On a small tracked robot, a toothed belt brings the motor's power to a rotating sleeve on the rear axle. The part wanted here takes the belt and turns the sleeve.

Requirements, from the sleeve's flange face, outward positive:
- Belt: T5, 9 mm wide, from +0.1 to +9.1. The motor's pinion has 18 teeth and guides the belt between two rims, at 0 and +9.4. The sleeve must turn at half the pinion's speed.
- The flange is 66 mm across and has three evenly spaced M3 threads at radius 20. A 32.2 mm shoulder of the sleeve passes through the part.
- A fixed plate lies from +9.5 outward. Its round boss, 46 mm across, reaches in to +3.5 about the same axis.
- Peak torque is 4 N m, in either direction.
- Dust and grit are present.
- Volume: 100 a year.

Half speed from 18 teeth asks for 36, which makes the pulley 56.5 mm across. The difficulty is the fixed boss, which stands inside the belt's own width.

So the pulley is a cup: a 3 mm web against the flange, and a toothed rim 9.2 mm wide round the boss. The 48.5 mm recess clears the boss by 1.25 mm all round and 0.5 mm endwise; the rim stops 0.3 mm short of the plate. Under the tooth grooves, 2 mm of wall remains.

A raised screw head would hit the boss, so the three screws are countersunk flush in the web. At 4 N m each carries 4000 / 20 / 3 = 67 N. A 32.24 mm bore centres the pulley on the shoulder.

The blank is turned and bored in 6061. Then it is held on a stub while grooves and holes are milled, so the teeth run true to the bore.

CAD program (CadQuery, mm):

```python
"""Drive pulley. Its recess clears the fixed plate's boss."""

import math
import cadquery as cq

FIT = 0.04
LEAD_IN = 0.4
CLEARANCE = {2.5: 2.9, 3: 3.4, 4: 4.5, 5: 5.5}
BELT_PITCH = 5
PITCH_LINE = 0.42
DRIVE_TEETH = 36
GROOVE_DEPTH, GROOVE_R, GROOVE_FLANK, TOOTH_TIP_R = 2, 1.1, 20, 0.5  # the groove's bottom is round, for an end mill
SLEEVE_SHOULDER = 32.2
CORNER_BOSS = 46
DRIVE_PULLEY_W, DRIVE_PULLEY_WEB, DRIVE_PULLEY_R = 9.2, 3, 20


def polar(r, angle):
    return r * math.cos(math.radians(angle)), r * math.sin(math.radians(angle))


def pitch_radius(teeth):
    return teeth * BELT_PITCH / math.tau


def pulley_d(teeth):
    return round(2 * (pitch_radius(teeth) - PITCH_LINE), 1)


def pulley_outline(teeth, width):
    """A T5 pulley's rim, with a groove on +X."""
    r = pulley_d(teeth) / 2
    centre, (dx, dy) = r - GROOVE_DEPTH + GROOVE_R, polar(GROOVE_R, 90 + GROOVE_FLANK)
    flank_x, flank_y = polar(GROOVE_DEPTH, GROOVE_FLANK)
    mouth = (centre + dx + flank_x, dy + flank_y)
    groove = (
        cq.Workplane("XY")
        .moveTo(*mouth)
        .lineTo(centre + dx, dy)
        .threePointArc((centre - GROOVE_R, 0), (centre + dx, -dy))
        .lineTo(mouth[0], -mouth[1])
        .close()
        .extrude(width)
        .val()
    )
    grooves = cq.Workplane("XY").polarArray(0, 0, 360, teeth).eachpoint(lambda loc: groove.moved(loc))
    return (
        cq.Workplane("XY")
        .circle(r)
        .extrude(width)
        .cut(grooves)
        .edges("|Z")
        .filter(lambda e: math.hypot(e.Center().x, e.Center().y) > r - 0.01)
        .fillet(TOOTH_TIP_R)
    )


d, bore, recess = pulley_d(DRIVE_TEETH), SLEEVE_SHOULDER + FIT, CORNER_BOSS + 2.5

# Square outer corners are chamfered, the recess's inner corner stays sharp
blank = (
    cq.Workplane("XY")
    .circle(d / 2)
    .extrude(DRIVE_PULLEY_W)
    .faces(">Z")
    .workplane()
    .cboreHole(bore, recess, DRIVE_PULLEY_W - DRIVE_PULLEY_WEB)
    .edges("%CIRCLE")
    .filter(lambda e: abs(e.Center().z - DRIVE_PULLEY_WEB) > 0.01 or e.radius() < recess / 2 - 0.01)
    .chamfer(LEAD_IN)
)

# Holes for ISO 10642 M3
pulley = (
    blank.intersect(pulley_outline(DRIVE_TEETH, DRIVE_PULLEY_W))
    .copyWorkplane(cq.Workplane("XY", origin=(0, 0, DRIVE_PULLEY_WEB)))
    .polarArray(DRIVE_PULLEY_R, 30, 360, 3)
    .cskHole(CLEARANCE[3], 6.8, 90)
)

result = pulley
```
